- Endless track for one side of a toy tank, driven by friction alone.
- Wheels, as (y, z) in mm from the drive axle, with radius at the crown: (0, 0) 17.5; (30.5, −23.3) 15; (112, −23.3) 15; (151, 0) 17.5.
- The wheels have no teeth, only a 0.4 crown at the track's middle. Their axles have about 0.3 of play in their holes, and there is no tensioner.
- Across its width: the hull side is 11.5 inward of the track's middle, and the wheel faces are 11 outward.
- Pull needed: 0.25 N on a level floor, still available after long storage under tension.
- A child puts it on by hand, over one wheel after another.
- Should look like linked track.
- Dry floors indoors; 40,000 a year.

With no tensioner, the track itself must be the spring. It is moulded in soft TPE as an endless loop, to a path 0.9 inside the crowns, so it is 2π × 0.9 = 5.7 mm short. Axle play and the fall of the crowns take part of that and leave about 3.6 of stretch.

How stiff it is decides the tension. Between the 45 cleats, three windows leave four strands 1.1 thick, 7.6 wide in all. A full-width web there would make the track about twice as stiff. I estimate 2.2 mm a newton, so 1.6 N when new. Relaxed, it should still pull about 0.8 N; that needs testing.

The inside is smooth, so the crowns can centre it. It is 21 wide, which leaves 1 to the hull side and 0.5 to the wheel faces. The cleats are 6 long and 2.6 thick, thinning to 1.9 at the edges, and look like links. Moulding it in its running shape avoids a joint.

The part in build123d (millimetres):

```python
"""Track. Lies on its side: x is forward and y up from the floor, with the drive axle at (0, 40); z = 0 is the track's middle. Crowned cleats on four strands, which take up the stretch; three windows in each gap."""

from math import acos, atan2, cos, degrees, dist, radians, sin, tan
from build123d import *

DRIVE_AXLE, REAR_AXLE, FRONT_AXLE, IDLER_AXLE = (0, 40), (30.5, 16.7), (112, 16.7), (151, 40)
AXLES = (DRIVE_AXLE, REAR_AXLE, FRONT_AXLE, IDLER_AXLE)
END_WHEEL = dict(r=17.5, width=19, ring=(14, 12.7), dish=10.2, window=(9.2, 6.2), groove=(5.2, 3.2), studs=20)
ROAD_WHEEL = dict(r=15, width=16, ring=(11.8, 10.6), dish=8.2, window=(7.8, 5.2), groove=(4.4, 2.4), studs=0)
TRACK_WIDTH, CLEATS = 21, 45
TRACK_THICK = 2.6
TRACK_EDGE = 1.9
TRACK_CREST = 12
STRAND_THICK = 1.1
CLEAT_LENGTH, CLEAT_FLANK = 6, 17
MID_WINDOW, SIDE_WINDOW, SIDE_WINDOW_AT = 7.4, 3, 6.8
TRACK_BED = 0.9


def step(point, angle, along, across=0):
    """The point that lies along a direction from another, and across it to the left."""
    c, s = cos(radians(angle)), sin(radians(angle))
    return point[0] + along * c - across * s, point[1] + along * s + across * c


def track_path():
    """The inside of the track round its four wheels."""
    radii = [size["r"] - TRACK_BED for size in (END_WHEEL, ROAD_WHEEL, ROAD_WHEEL, END_WHEEL)]
    wheels = list(zip(AXLES, radii))
    normals = [degrees(atan2(b[1] - a[1], b[0] - a[0]) - acos((ra - rb) / dist(a, b))) for (a, ra), (b, rb) in zip(wheels, wheels[1:] + wheels[:1])]
    with BuildLine(mode=Mode.PRIVATE) as path:
        for k, (centre, r) in enumerate(wheels):
            CenterArc(centre, r, normals[k - 1], (normals[k] - normals[k - 1]) % 360)
            onto, r_onto = wheels[(k + 1) % len(wheels)]
            Line(step(centre, normals[k], r), step(onto, normals[k], r_onto))
    return path.wire()


def track_station(path, share):
    """The plane across the track at that share of its length: x points outward, y across its width."""
    along = path.tangent_at(share)
    outward = along.cross(Vector(0, 0, 1))
    if Face(path).is_inside(path.position_at(share) + outward):
        outward = -outward
    return Plane(path.position_at(share), x_dir=outward, z_dir=outward.cross(Vector(0, 0, 1)))


path = track_path()
half, opening = TRACK_WIDTH / 2, path.length / CLEATS - CLEAT_LENGTH
with BuildPart(mode=Mode.PRIVATE) as gap:
    with BuildSketch(Plane.XZ):
        flank = [(STRAND_THICK + rise, opening / 2 + rise * tan(radians(CLEAT_FLANK))) for rise in (0, TRACK_THICK)]
        Polygon(*flank, *[(x, -z) for x, z in reversed(flank)], align=None)
    extrude(amount=TRACK_WIDTH, both=True)
    Box(2 * STRAND_THICK, MID_WINDOW, opening)
    with Locations((0, SIDE_WINDOW_AT, 0), (0, -SIDE_WINDOW_AT, 0)):
        Box(2 * STRAND_THICK, SIDE_WINDOW, opening)
with BuildPart() as track:
    with BuildSketch(track_station(path, 0)) as section:
        with BuildLine():
            crest = Line((TRACK_THICK, 0), (TRACK_THICK, TRACK_CREST / 2))
            fall = TangentArc(crest @ 1, (TRACK_EDGE, half), tangent=(0, 1))
            Polyline(fall @ 1, (0, half), (0, 0))
            mirror(about=Plane.XZ)
        make_face()
    sweep(section.sketch, path)
    with Locations(*[track_station(path, k / CLEATS) for k in range(CLEATS)]):
        add(gap.part, mode=Mode.SUBTRACT)

result = track.part
```
